A chromed 12 mm rod slides and spins by hand through the 18 mm wooden side wall of a foosball table, and this part guides it, unlubricated, under up to 133 N across the rod. It goes into a 20 mm hole from the outer face, which is the datum, and must lock to a collar already pressed in from the inner side: the collar fills the hole from 7.5 mm inwards, has a bore narrowing from 16.6 to 16.2 mm, and offers a ledge at 18.8 mm, beyond which it opens to 17.4 mm up to its end face at 21.5 mm. Foil may add 0.2 mm to the wall, and 320,000 are needed a year.

Dry sliding on chrome suits acetal, which is also springy enough for snap fingers. The bore is 12.5 mm at its narrowest, since pressing the part in closes it slightly. It widens towards both mouths, so the rod enters easily.

A 7 mm spigot of 20.2 mm diameter fills the hole. Four tapered ribs, 20.6 mm across, bite into the wood and stop the part from turning. A 40 mm flange covers the hole's edge.

A 16 mm sleeve runs on through the collar and is split by four 2 mm slits into fingers. Their barbs measure 17 mm across and catch behind the 16.2 mm ledge. They sit 0.6 mm beyond it, so they still latch when foil thickens the wall.

The part is injection-moulded with the parting line along its axis, because the barbs would lock it in a mould that opened lengthwise. Slides form the flange's face and the slits.

CAD program (OpenSCAD, mm):

```openscad
// Bearing. Is pressed into the wall from outside; four barbed fingers snap into the collar.

$fn = 96;
eps = 0.01;

PANEL_T = 18;
ROD_D = 12;
FLANGE_D = 40;
FLANGE_T = 2.5;
BOSS_D = 28;
BOSS_H = 3.5;
MOUTH_D = 16;
BEARING_BORE = ROD_D + 0.5;  // the bore closes a little as the bearing is pressed in
BEARING_HOLE = 20;
SLEEVE_D = 16;
BEARING_SPIGOT = 7;
SPIGOT_D = BEARING_HOLE + 0.2;
RIB_R = 1.5;
RIB_BITE = 0.3;
SLEEVE_TAPER = 0.2;
BARB = 0.5;
BARB_L = 2.2;
SLIT_W = 2;
SLIT_L = 12;
LEDGE = 0.8;
SNAP_PLAY = 0.6;
CATCH_Z = -PANEL_T - LEDGE - SNAP_PLAY;
WAIST_Z = -BEARING_SPIGOT / 2;

module rounded_disc(d, h, fillet) {
    rotate_extrude()
        polygon([
            [0, 0],
            [d / 2, 0],
            for (a = [0 : 5 : 90])
                [d / 2 - fillet + fillet * cos(a), h - fillet + fillet * sin(a)],
            [0, h]
        ]);
}

module flange() {
    rounded_disc(FLANGE_D, FLANGE_T, FLANGE_T - 1);
    rounded_disc(BOSS_D, BOSS_H, 0.8);
}

// Fills the hole in the board; four tapered ribs bite into it and keep the piece from turning or working out.
module spigot(length) {
    chamfer = 0.6;
    rotate_extrude()
        polygon([
            [0, eps],
            [SPIGOT_D / 2, eps],
            [SPIGOT_D / 2, -length + chamfer],
            [SPIGOT_D / 2 - chamfer, -length],
            [0, -length]
        ]);
    for (a = [0 : 90 : 270])
        rotate(a)
            translate([BEARING_HOLE / 2 + RIB_BITE - RIB_R, 0, -(length - 1)])
                cylinder(h = length - 1 + eps, r1 = RIB_R - RIB_BITE, r2 = RIB_R);
}

// Narrowest inside the spigot, with a lead-in for the rod at each mouth.
module bearing_bore() {
    r = BEARING_BORE / 2;
    rotate_extrude()
        polygon([
            [0, tip - eps],
            [r + 0.9, tip - eps],
            [r + 0.9, tip],
            [r + 0.2, tip + 1.2],
            [r, WAIST_Z],
            [r + 0.1, BOSS_H - 2],
            [MOUTH_D / 2, BOSS_H],
            [MOUTH_D / 2, BOSS_H + eps],
            [0, BOSS_H + eps]
        ]);
}

r = SLEEVE_D / 2;
tip = CATCH_Z - BARB_L;

// draft under the flange
module draft() {
    inner = BEARING_HOLE / 2 + 2;
    outer = FLANGE_D / 2;
    rise = 0.2;
    rotate_extrude()
        polygon([
            [inner, -eps],
            [outer + eps, -eps],
            [outer + eps, rise * (outer + eps - inner) / (outer - inner)],
            [inner, 0]
        ]);
}

module sleeve() {
    rotate_extrude()
        polygon([
            [0, 0],
            [r + SLEEVE_TAPER, 0],
            [r, CATCH_Z],
            [r + BARB, CATCH_Z - 0.05],
            [r + BARB, CATCH_Z - 0.7],
            [r - 0.3, tip],
            [0, tip]
        ]);
}

module slits() {
    narrowing = 2 * SLIT_L * tan(1);
    for (a = [0 : 90 : 270])
        rotate(a)
            translate([r, 0, tip - eps])
                linear_extrude(height = SLIT_L + eps, scale = [1 - narrowing / r, 1 - narrowing / SLIT_W])
                    square([r, SLIT_W], center = true);
}

difference() {
    union() {
        difference() {
            union() {
                flange();
                spigot(BEARING_SPIGOT);
            }
            draft();
        }
        sleeve();
    }
    bearing_bore();
    slits();
}
```
